A small quadcopter needs the cover that closes its body from above and holds the top ends of its four arm pivots. With z from the floor, it meets the lower shell at z = 23.5 on a 47.2 x 44.4 mm oval with a 14.2 mm barrel 28 mm out on each diagonal; there a 3.4 mm half post ends at z = 21, a 1.4 mm screw comes up through it to z = 25.3, and the arm's hub, 11.4 mm across with a 3.55 mm bore, ends at z = 27.1 and must turn freely through 106 degrees with its 3.8 mm beam. Inside are a 6 mm wide camera with its top at z = 26.5, whose 4.8 mm lens looks out at the nose with its middle on the seam, an upright 1 mm Wi-Fi board reaching z = 29.5, which gets warm, and a socket and switch that look out at the tail; outside, 50 mm rotors turn 47.5 mm out on the diagonals, their blades no lower than z = 33.5. Every gram counts, and 200,000 are needed yearly.

The rotor discs reach in to 22.5 mm from the middle, slightly over the body's edge, so the cover becomes a dome that has drawn in to about 16 mm from the middle at the height of the blade tips. Its top is at z = 38. I mould it in ABS with a 0.9 mm dome wall to save weight, parted at the seam and open downward, so no slide is needed.

Over each pivot sits a 1 mm cap, tied to the dome by a neck 8.3 mm wide with two gussets. It leaves the hub 0.2 mm of height. From the cap a half post hangs down to z = 21, where it meets the lower one; the screw bites 4.3 mm into its 1.1 mm pilot hole and cannot squeeze the hub.

Four small ribs reach 1.2 mm below the seam and centre the cover. Two notched ribs hang from the dome: one holds the camera down through a foam tape, the other steadies the Wi-Fi board. Five slots of 1.3 mm in the tail let warm air out.

CAD program (FreeCAD, mm):

```python
"""Upper shell."""

import math
import FreeCAD as App
import Part
from FreeCAD import Vector

DRAFT = 0.7  # degrees, on faces along a pull where no other is given; neck, gussets, tail vents and pilot holes have none
PIVOT_R = 28
CORNERS = {"front left": 225, "front right": 135, "rear right": 45, "rear left": 315}
FOLD = 106  # all arms fold anticlockwise
WALL, PLATE = 0.9, 1  # of dome and arms, the thinnest that ABS fills; of the tub, and of floors, roofs and ribs
BODY_A, BODY_B = 23.6, 22.2  # half length and half width at the seam
SEAM_Z, RIM_Z = 23.5, 27.4
SHOULDER = [(22.6, 28.8), (21.7, 30.8), (20.1, 32.9), (17.3, 35.4), (13.5, 37.6), (10, 39.2)]  # the dome's rounded edge: half length, z
DOME_Z, SPINE_R = 38, 39  # the spine from nose to tail
FLANK, FLANK_R = [(2.5, 39.9), (13, 33.9), (24, 30.6)], 48  # the scoops on both sides of it: y and z amidships, and their lengthwise radius
NECK_W, NECK_Z = 8.3, 30.6
NECK = [(-9, RIM_Z), (-9, NECK_Z), (-6.5, NECK_Z), (-5, 28), (-5, RIM_Z)]  # from dome to cap, along the diagonal from the pivot
GUSSET, GUSSET_Y = [(-6, 28), (-6, 29.7), (-3, 28.2), (-3, 28)], 2  # two on each neck
FAIRING = [(-3.4, -6.2), (-10, -10.9), (-11.5, -9.4), (-10, 3.1), (-3, 3.1)]  # between a barrel's closed side and the body
FAIRING_ROOM = [(-4, -5.45), (-9.7, -9.5), (-12, -7.2), (-12, -1.5), (-4, -1.5)]
TAIL_VENT, TAIL_VENT_PITCH, TAIL_VENTS = (20.4, 22, 1.3), 2.6, 5  # outlets for the warm air: from x, to x, width
BARREL_R, BARREL_BORE = 7.1, 6.1
CAP_Z, CAP_TOP, CAP_RING = 27.3, 28.3, (5.3, 6.4, 0.3)  # ring: inner and outer radius, height
POST_D = 3.4
POST_Z = 21
WIRE_GAP = 4.4  # in the barrel's wall, toward the middle
SCREW_PILOT = 1.1
HUB_Z = 17.05
BEAM_W = 3.8
POD_Z = 14
LENS_D, CAMERA_W, CAMERA_X, CAMERA_L = 4.8, 6, -22, 4.4
TAPE_T = 1
TAPE_SQUEEZE = 0.3
WIFI_W = 14
WIFI_T = 1
WIFI_Y = -15.6
WIFI_Z = 15.5
BOARD_Z = 25
BATTERY_SOCKET = (16.6, 6)
POWER_SWITCH = (18.55, -3.4)
LOCATOR_X = 5.5  # ribs that centre the upper shell in the lower
BT2 = dict(pitch=2, side=1.95, back=1.35, front=6.25, high=4.8, pin=1, hole=1.1, out=5)  # BT2.0 battery connector, side entry
SMALL_SWITCH = dict(long=8.5, wide=3.7, high=3.5, turn=90, lever=(2, 1.5, 4), travel=2, pitch=2.5, pin=0.6, hole=0.9)
LEAN = math.tan(math.radians(DRAFT))


def polar(r, degrees):
    return r * math.cos(math.radians(degrees)), r * math.sin(math.radians(degrees))


def polygon(points):
    return Part.makePolygon(points + points[:1])


def turned(*profile):
    """A profile of (radius, z) revolved about z."""
    face = Part.Face(polygon([Vector(r, 0, z) for r, z in profile]))
    return face.revolve(Vector(0, 0, 0), Vector(0, 0, 1), 360)


def pin(r, z0, z1, draft=DRAFT):
    """A round boss or hole of radius r at z0, which narrows toward z1."""
    return turned((0, z0), (r, z0), (r - abs(z1 - z0) * math.tan(math.radians(draft)), z1), (0, z1))


def pad(outline, z0, z1, draft=DRAFT):
    """An outline of corners at z0, extruded to z1 and narrowing on the way."""
    area = sum(a[0] * b[1] - a[1] * b[0] for a, b in zip(outline, outline[1:] + outline[:1]))
    start = [Vector(x, y, z0) for x, y in (outline if area > 0 else outline[::-1])]
    by = abs(z1 - z0) * math.tan(math.radians(draft))
    end = []
    for before, point, after in zip(start[-1:] + start[:-1], start, start[1:] + start[:1]):
        a, b = (point - before).normalize(), (after - point).normalize()
        k = by / (1 + a.dot(b))
        end.append(Vector(point.x - k * (a.y + b.y), point.y + k * (a.x + b.x), z1))
    return Part.makeLoft([polygon(start), polygon(end)], True, True)


def block(x0, x1, y0, y1, z0, z1, draft=DRAFT):
    return pad([(x0, y0), (x1, y0), (x1, y1), (x0, y1)], z0, z1, draft)


def across(profile, width):
    """A profile of (x, z), extruded to that width about y = 0."""
    return Part.Face(polygon([Vector(x, -width / 2, z) for x, z in profile])).extrude(Vector(0, width, 0))


def inset(points, by):
    """The points of a curve, moved to its left."""
    moved, n = [], len(points)
    for k, (x, y) in enumerate(points):
        before, after = points[max(k - 1, 0)], points[min(k + 1, n - 1)]
        way = (Vector(*after) - Vector(*before)).normalize()
        moved.append((x - by * way.y, y + by * way.x))
    return moved


def both_sides(half):
    """A right half, from the centre line round to it again, and its mirror image."""
    return half + [(-x, y) for x, y in half[::-1] if x]


def move(x, y=0):
    return App.Placement(Vector(x, y, 0), App.Rotation())


def turn(degrees):
    return App.Placement(Vector(0, 0, 0), App.Rotation(Vector(0, 0, 1), degrees))


def each(places, shape):
    """A copy of the shape at each place."""
    return [shape.transformed(place.toMatrix()) for place in places]


def corner(name):
    """At a pivot, with x along the open arm."""
    return turn(CORNERS[name]) * move(PIVOT_R)


PIVOTS = [corner(name) for name in CORNERS]


def canopy(wall=0.0):
    """The dome's outer body, or the room that lies so far inside it."""
    def oval(half_length, z):
        return Part.Wire(Part.Ellipse(Vector(0, 0, z), half_length, half_length - BODY_A + BODY_B).toShape())

    skirt = wall * PLATE / WALL
    shoulder, rim = inset(SHOULDER, wall), (BODY_A - skirt - 0.1, RIM_Z - wall / 3)
    bead = [] if wall else [(BODY_A - 0.35, RIM_Z + 0.8)]
    dome = Part.makeLoft([oval(*row) for row in shoulder], True, False, False, 8)
    dome = dome.common(Part.makeCylinder(SPINE_R - skirt, 2 * BODY_A, Vector(0, BODY_A, DOME_Z - SPINE_R), Vector(0, -1, 0)))
    for side in (-1, 1):
        scoop = [Vector(0, side * y, z) for y, z in inset(FLANK, -wall)]
        arc = Part.Arc(*scoop).toShape()
        top = Part.makePolygon([scoop[2], Vector(0, scoop[2].y, DOME_Z + 8), Vector(0, scoop[0].y, DOME_Z + 8), scoop[0]])
        section = Part.Face(Part.Wire([arc] + top.Edges))
        centre, axis = Vector(0, 0, DOME_Z - FLANK_R), Vector(0, 1, 0)
        dome = dome.cut(section.rotated(centre, axis, -40).revolve(centre, axis, 80))
    rows = [(BODY_A - skirt, SEAM_Z - wall), rim, *bead, shoulder[0]]
    return dome.fuse(Part.makeLoft([oval(*row) for row in rows], True, True))


def swing(z0, z1, reach=9):
    """The gap in a barrel's wall through which the beam swings. Its two sides are the arm's stops in the lower shell, and stay just clear of the beam in the upper."""
    half = BEAM_W / 2 - (HUB_Z - POD_Z) * LEAN + abs(z1 - z0) * LEAN + 0.01
    side = Vector(*polar(half, FOLD + 90))
    heel, toe = Vector(-half / math.tan(math.radians(FOLD / 2)), -half), side + Vector(*polar(reach, FOLD))
    return pad([(heel.x, heel.y), (reach, -half), (reach, reach), (toe.x, reach), (toe.x, toe.y)], z0, z1)


def hub_room():
    """What the hub and its wires need inside a barrel of the upper shell."""
    room = pin(BARREL_BORE + 0.01, SEAM_Z - 1, CAP_Z)
    room = room.fuse(swing(SEAM_Z - 1, CAP_Z))
    room = room.fuse(block(-BARREL_R - 1.5, 0, -WIRE_GAP / 2, WIRE_GAP / 2, SEAM_Z - 1, CAP_Z))
    return room.removeSplitter()


def fairing_room():
    return pad(FAIRING_ROOM, SEAM_Z - 1, RIM_Z - PLATE)


def ports(z0):
    """The openings on the seam, for the lens, the battery's socket and the power switch, drafted from z0."""
    plug, lever = BT2["pitch"] / 2 + BT2["side"] + 0.3, (SMALL_SWITCH["lever"][0] + SMALL_SWITCH["travel"] + 1) / 2
    lens = Part.makeCylinder(LENS_D / 2 + 0.12, 4, Vector(-BODY_A + 2.5, 0, SEAM_Z), Vector(-1, 0, 0))
    ends = (BOARD_Z + 0.2, BOARD_Z - 0.8)
    return [lens, *(block(19, BODY_A + 2, y - half, y + half, z0, z1) for (_, y), half, z1 in zip((BATTERY_SOCKET, POWER_SWITCH), (plug, lever), ends))]


CAMERA_MIDDLE, CAMERA_TOP = CAMERA_X + CAMERA_L / 2, SEAM_Z + CAMERA_W / 2
LOCATORS = [turn(degrees) * move(x) for degrees in (0, 180) for x in (-LOCATOR_X, LOCATOR_X)]


def saddle(guest, seat, end):
    """A rib across y = 0 that hangs from the dome, with a notch for a guest of that width whose top is at z = seat."""
    half, thick = guest / 2 + 0.03, PLATE / 2 + 0.05 + (DOME_Z - 4 - end) * LEAN
    rib = block(-half - 2 * thick + 0.1, half + 2 * thick - 0.1, -thick, thick, DOME_Z - 4, end)
    return rib.cut(across(both_sides([(half, seat), (half + 0.02, end + 0.4), (half + 0.35, end)]), 2))


def make_upper_shell():
    inner, outer, high = CAP_RING
    vent_from, vent_to, vent_w = TAIL_VENT

    cap = turned((0, SEAM_Z), (BARREL_R, SEAM_Z), (BARREL_R - 0.06, CAP_TOP - 0.4), (outer + 0.2, CAP_TOP), (outer, CAP_TOP + high), (inner + 0.2, CAP_TOP + high), (inner, CAP_TOP),
                 (0.7, CAP_TOP), (0, CAP_TOP - 0.15))  # pivot cap, with its raised ring and a dimple
    cap = cap.rotated(Vector(0, 0, 0), Vector(0, 0, 1), 180)  # the seam of its round faces lies inside the neck
    gussets = [across(GUSSET, PLATE).translated(Vector(0, y, 0)) for y in (-GUSSET_Y, GUSSET_Y)]
    barrel = cap.multiFuse([across(NECK, NECK_W), *gussets, pad(FAIRING, SEAM_Z, RIM_Z)])
    shell = canopy().multiFuse(each(PIVOTS, barrel))

    room = canopy(WALL).multiFuse(each(PIVOTS, fairing_room()))
    for column in each(PIVOTS, pin(BARREL_R + 0.1, SEAM_Z - 2, NECK_Z, -DRAFT)):
        room = room.cut(column)
    shell = shell.cut(room)

    for tool in each(PIVOTS, hub_room()) + ports(SEAM_Z - 1):
        shell = shell.cut(tool)
    vent = block(vent_from, vent_to, -vent_w / 2, vent_w / 2, DOME_Z - 4, RIM_Z + 0.8, 0)
    for k in range(TAIL_VENTS):
        shell = shell.cut(vent.translated(Vector(0, (k - (TAIL_VENTS - 1) / 2) * TAIL_VENT_PITCH, 0)))

    # ribs that centre it in the lower shell, and saddles over the camera and the Wi-Fi module
    ribs = each(LOCATORS, block(-0.6, 0.6, BODY_B - 3, BODY_B - 1, NECK_Z, SEAM_Z))
    ribs += each([move(CAMERA_MIDDLE) * turn(90)], saddle(CAMERA_W, CAMERA_TOP + TAPE_T - TAPE_SQUEEZE, SEAM_Z + 0.5))
    ribs += each([move(0, WIFI_Y) * turn(90)], saddle(WIFI_T + 0.1, WIFI_Z + WIFI_W + 0.1, WIFI_Z + WIFI_W - 1))
    limit = canopy(WALL / 2)
    shell = shell.multiFuse([rib.common(limit) for rib in ribs])

    # a slab, added and taken away again, joins the flat faces on the seam
    slab = Part.makeBox(60, 60, 1, Vector(-30, -30, SEAM_Z - 1))
    shell = shell.fuse(slab).cut(slab)

    tabs = each(LOCATORS, block(-0.5, 0.5, BODY_B - 2.9, BODY_B - 1.8, SEAM_Z, SEAM_Z - 1.2, 3))
    post = pin(POST_D / 2 + (CAP_Z - POST_Z) * LEAN, CAP_Z + 0.1, POST_Z)
    shell = shell.multiFuse(tabs + each(PIVOTS, post))
    for pilot in each(PIVOTS, pin(SCREW_PILOT / 2, POST_Z, CAP_Z - 0.2, 0)):
        shell = shell.cut(pilot)
    return shell


result = make_upper_shell()
Part.show(result)
```
